Two inductive sensors in a gas cabinet, M8 x 1 and 40 mm long with thin nuts 13 mm across flats, tell the controller that door and hatch are shut and locked, and one bracket design has to hold either of them, 400 a year. For the door, the sensor's axis runs parallel to a side wall of 3 mm mild steel and 38 mm from it, and the hook that it sees stops 10 mm in front of the bracket's front face; for the hatch, the axis stands square to a flat steel ring, the sensor's nose is 6 mm off that ring, and a latch cam passes under the nose and swings downward, so that only the side above the sensor is free. The bracket carries just the 14 g sensor and the tightening of its nuts, indoors, and the sensing gap is set on the sensor's thread.

One sensor stands beside a wall and the other in front of a plate, so the bracket needs two ways to be welded on. An angle offers both: the face of its leg lies flat on the side wall, or the end of the same leg stands on the ring.

It is 3 mm mild steel, laser cut and bent once, 24 mm wide. It is welded to the bodywork and coated with it.

The 8.5 mm hole is 38 mm from the leg's outer face, as the door's hook requires. On the hatch the same distance puts the leg well above the cam. The free end is 12 mm from the hole's centre, enough for a nut that measures 15 mm over its corners.

The leg is 30 mm long. On the ring it holds the sheet 27 to 30 mm off, near the middle of a sensor that reaches from 6 to 46 mm, so there is thread on both sides for the nuts and for setting the gap.

The model, in build123d:

```python
"""Switch bracket."""

from build123d import *

WALL = 3
WIDTH = 680
INNER_W = WIDTH - 2 * WALL
DOOR_W = 674
DOOR_TUBE = 30
STILE_X = DOOR_W / 2 - 2 * WALL - DOOR_TUBE / 2
STILE_FACE = STILE_X - DOOR_TUBE / 2
SHOULDER_L = 4
BAR_X = STILE_FACE - (SHOULDER_L + WALL) / 2
SENSOR_D = 8
SWITCH_BRACKET = (50, 24, 30)
MIDDLE = ((0, 0),)


def boss(d, z0, z1, at=MIDDLE, on=Plane.XY, mode=Mode.ADD):
    with BuildSketch(on.offset(z0)) as outline:
        with Locations(*at):
            Circle(d / 2)
    extrude(outline.sketch, amount=z1 - z0, dir=on.z_dir, mode=mode)


def drill(d, z0, z1, at=MIDDLE, on=Plane.XY):
    boss(d, z0, z1, at, on, Mode.SUBTRACT)


def folded(path, t, length, on=Plane.XZ):
    """Sheet bent at right angles. path follows one face, and the metal lies on its right; it runs length / 2 to each side of the plane."""
    points = [Vector(p) for p in path]
    ways = [(b - a).normalized() for a, b in zip(points, points[1:])]
    rights = [Vector(), *(Vector(w.Y, -w.X) * t for w in ways), Vector()]
    others = [p + a + b for p, a, b in zip(points, rights, rights[1:])]
    with BuildSketch(on) as section:
        with BuildLine():
            Polyline(*points, *others[::-1], close=True)
        make_face()
        for p, q, a, b in zip(points[1:], others[1:], ways, ways[1:]):
            outside, inside = (p, q) if a.cross(b).Z < 0 else (q, p)
            fillet(section.vertices().sort_by_distance(outside)[0], 2 * t)
            fillet(section.vertices().sort_by_distance(inside)[0], t)
    extrude(section.sketch, amount=length / 2, both=True)


with BuildPart() as bracket:
    wall = INNER_W / 2 - BAR_X - WALL / 2
    folded([(wall - SWITCH_BRACKET[0], 0), (wall, 0), (wall, -SWITCH_BRACKET[2])], WALL, SWITCH_BRACKET[1])
    drill(SENSOR_D + 0.5, -WALL, 0)

result = bracket.part
```
